This piece carries tooling outside an enclosed axis. Datum: saddle top, carriage centre; x across, y along, z up.

- Saddle: M6 threads at x ±27, y 0 and ±46; 5 mm dowels at (19, 32) and (−19, −32), standing 5; grease ports at x ±29, y ±25, to be fed from the flanks.
- Body: slot 72 wide; its top is at z 5.
- Tooling at z 22: M6 at x ±64, y ±33 and ±47; 5 mm dowels at y 0.
- A 90 wide strip arches through, underside at z 16.5 in the middle, 14.9 at y ±28, 10.5 at y ±54. Rollers 12 x 60 on 4 mm axles lift it at y ±14, z 10.1.
- Cover plate above it at z 17: M3 at x ±51.5, y ±40.
- End caps at z 13.5: M3 at x ±54, y ±60.
- Flag at x −71: M3 at y ±7, z 13.

Load 600 N, at worst on one side. Dry, dusty. 500 a year.

The strip has to pass between saddle and tooling, so the table is a low bridge: a neck through the slot, a deck under the strip and a pad on each side. It is milled from 6061-T6, first from below, then from above, and anodised.

The neck is 68 mm wide and clears the slot by 2 mm each side. The deck's top is at z 13.5 in the middle and steps down to 9.5 beyond y ±28, where the strip falls. That leaves 1.4 mm under the strip at the step and 1 mm at the ends.

With 600 N on one side, 30 mm out from the neck, the 56 mm wide, 7.5 mm thick middle sees about 35 MPa.

Wells 14 mm wide take the rollers. Their axles enter through cross bores threaded M5 at the mouth for plugs. Grease passages run in from the flanks and turn down to the ports. Tongues reach to y ±65 to seat the caps.

The model, in CadQuery:

```python
"""Table. Heights here count from 58 mm below the saddle's top, so the brief's z 0 is 58."""

import math
import cadquery as cq

UP = (0, 0, 1)
DOWN = (0, 0, -1)
LEFT = (-1, 0, 0)
PITCH = {3: 0.5, 4: 0.7, 5: 0.8, 6: 1}


class Holes:
    """Like holes in the face that looks along `way`. A blind thread's core goes three pitches deeper, or on as a passage."""

    def __init__(
        self,
        way,
        at,
        d,
        depth,
        kind="drill",  # or tap, ream
        blind=False,
        bore=(0, 0),  # counterbore: diameter, depth
        passage=0,  # depth from the face
    ):
        self.way, self.at, self.d, self.depth = way, at, d, depth
        self.kind, self.blind, self.bore, self.passage = kind, blind, bore, passage


def pm(half, middle=0):
    return [middle - half, middle + half]


def grid(*axes):
    xs, ys, zs = (a if isinstance(a, list) else [a] for a in axes)
    return [(x, y, z) for x in xs for y in ys for z in zs]


HALF = 70
BLOCK_Y = 50
BLOCK_PORT = 25
STRIP_Z = 62
PAD_W = 12
PAD_TOP = 80
CAP_X = 71
CAP_Z = 64
SADDLE_TOP = 58
TABLE_Y, TONGUE_Y, TONGUE_X, NECK_X, LEDGE_X, LEDGE_Z = 54, 65, 60.5, 34, 47.5, 75
DECK_Y, DECK_Z, STEP_Z, STEP_R = 28, 71.5, 67.5, 7.5  # the deck steps down under the strip's slopes
GREASE_X, GREASE_Y, GREASE_Z, GREASE_D = 29, BLOCK_Y - BLOCK_PORT, 68.2, 3.3  # one passage for each grease port
NIPPLE_D = 6
NIPPLE_L = 6
PLUG_L = 5
STRIP_T = 0.15
WAVE_H = 12.5
FOOT_Y = 110
WAVE_R = (FOOT_Y ** 2 + WAVE_H ** 2) / (4 * WAVE_H)  # under 100 MPa in the strip, and 1 to 3 N on a roller
ROLLER_D = 12
LIFT_ROLLER_L = 60
LIFT_Y = 14
ROLLER_ARM = WAVE_R - (STRIP_T + ROLLER_D) / 2
LIFT_Z = STRIP_Z + STRIP_T / 2 + WAVE_H - WAVE_R + math.sqrt(ROLLER_ARM ** 2 - LIFT_Y ** 2)
WELL_X, WELL_W, WELL_Z, WELL_R = LIFT_ROLLER_L / 2 + 0.5, ROLLER_D + 2, 61, 3.2  # for the lift rollers
DOWELS = [(s * 19, s * 32, SADDLE_TOP) for s in pm(1)]
TABLE_BOLTS = [Holes(UP, grid(pm(27), ys, top), 6.6, top - SADDLE_TOP, bore=(11, sunk)) for ys, top, sunk in ((0, DECK_Z, 6.5), (pm(46), STEP_Z, 5.7))]
NIPPLE_SEATS = [Holes((s, 0, 0), grid(s * CAP_X, pm(GREASE_Y), GREASE_Z), NIPPLE_D, NIPPLE_L, "ream", True) for s in pm(1)]
TABLE_PASSAGES = [Holes(h.way, h.at, 3.6, CAP_X - GREASE_X, blind=True) for h in NIPPLE_SEATS]
GREASE_IN = grid(pm(GREASE_X), pm(GREASE_Y), SADDLE_TOP)
CAP_BOLTS = grid(pm(54), pm(TABLE_Y + 6), DECK_Z)
COVER_BOLTS = grid(pm(51.5), pm(40), LEDGE_Z)
FLAG_BOLTS = grid(-CAP_X, pm(7), 71)
LIFT_BORES = [Holes((s, 0, 0), grid(s * CAP_X, pm(LIFT_Y), LIFT_Z), 5, PLUG_L + 2, "tap", True, passage=CAP_X - WELL_X + 0.5) for s in pm(1)]
TABLE_HOLES = [*NIPPLE_SEATS, *TABLE_PASSAGES, *LIFT_BORES, Holes(DOWN, DOWELS, 5.03, 5.5, "ream", True),  # a slip fit on the dowels
               Holes(DOWN, GREASE_IN, GREASE_D, GREASE_Z - SADDLE_TOP, blind=True),
               Holes(UP, grid(pm(HALF - PAD_W / 2), pm(33) + pm(47), PAD_TOP), 6, 10.5, "tap", True),  # for the tooling
               Holes(UP, grid(pm(HALF - PAD_W / 2), 0, PAD_TOP), 5, 8, "ream", True),
               Holes(UP, COVER_BOLTS, 3, LEDGE_Z - CAP_Z, "tap"),
               Holes(UP, CAP_BOLTS, 3, DECK_Z - CAP_Z, "tap"),
               Holes(LEFT, FLAG_BOLTS, 3, 8, "tap", True)]


def drill(part, *groups):
    for h in groups:
        tool = cq.Workplane("XY").circle(h.d / 2).extrude(-h.depth)
        if h.blind:
            core, more = {"tap": (h.d - PITCH.get(h.d, 0), 3 * PITCH.get(h.d, 0)), "ream": (h.d - 0.2, 1), "drill": (h.d, 0)}[h.kind]
            deep = h.passage or h.depth + more
            profile = [(0, 0), (core / 2, 0), (core / 2, -deep), (0, -deep - 0.3 * core)]
            tool = tool.union(cq.Workplane("XZ").polyline(profile).close().revolve(360, (0, 0), (0, 1)))
        if h.bore[0]:
            tool = tool.union(cq.Workplane("XY").circle(h.bore[0] / 2).extrude(-h.bore[1]))
        for p in h.at:
            place = cq.Plane(origin=p, xDir=(0, 1, 0), normal=h.way).location
            part = part.cut(cq.Workplane(obj=tool.val().moved(place)))
    return part


def block(xs, ys, zs):
    size = [abs(b - a) for a, b in (xs, ys, zs)]
    return cq.Workplane("XY", origin=(sum(xs) / 2, sum(ys) / 2, sum(zs) / 2)).box(*size)


table = block(pm(CAP_X), pm(TABLE_Y), (CAP_Z, DECK_Z))
for s in pm(1):
    # the caps sit on these tongues
    table = table.union(block((s * LEDGE_X, s * TONGUE_X), pm(TONGUE_Y), (CAP_Z, DECK_Z)).edges("|Z").fillet(2))
table = (
    table.edges("|Z")
    .filter(lambda e: abs(abs(e.Center().y) - TABLE_Y) < 0.01 and abs(e.Center().x) < TONGUE_X + 1)
    .fillet(STEP_R)
    .union(block(pm(NECK_X), pm(TABLE_Y), (SADDLE_TOP, CAP_Z)))
)
for s in pm(1):
    table = (
        table.union(block((s * LEDGE_X, s * CAP_X), pm(TABLE_Y), (DECK_Z, LEDGE_Z)))
        .union(block((s * (HALF - PAD_W), s * HALF), pm(TABLE_Y), (LEDGE_Z, PAD_TOP)))
        .cut(block(pm(LEDGE_X), (s * DECK_Y, s * (TONGUE_Y + STEP_R)), (STEP_Z, DECK_Z)).edges("|Z").fillet(STEP_R))
        .cut(block(pm(WELL_X), pm(WELL_W / 2, s * LIFT_Y), (WELL_Z, DECK_Z)).edges("|Z").fillet(WELL_R))
    )
table = drill(table, *TABLE_BOLTS, *TABLE_HOLES)

result = table
```
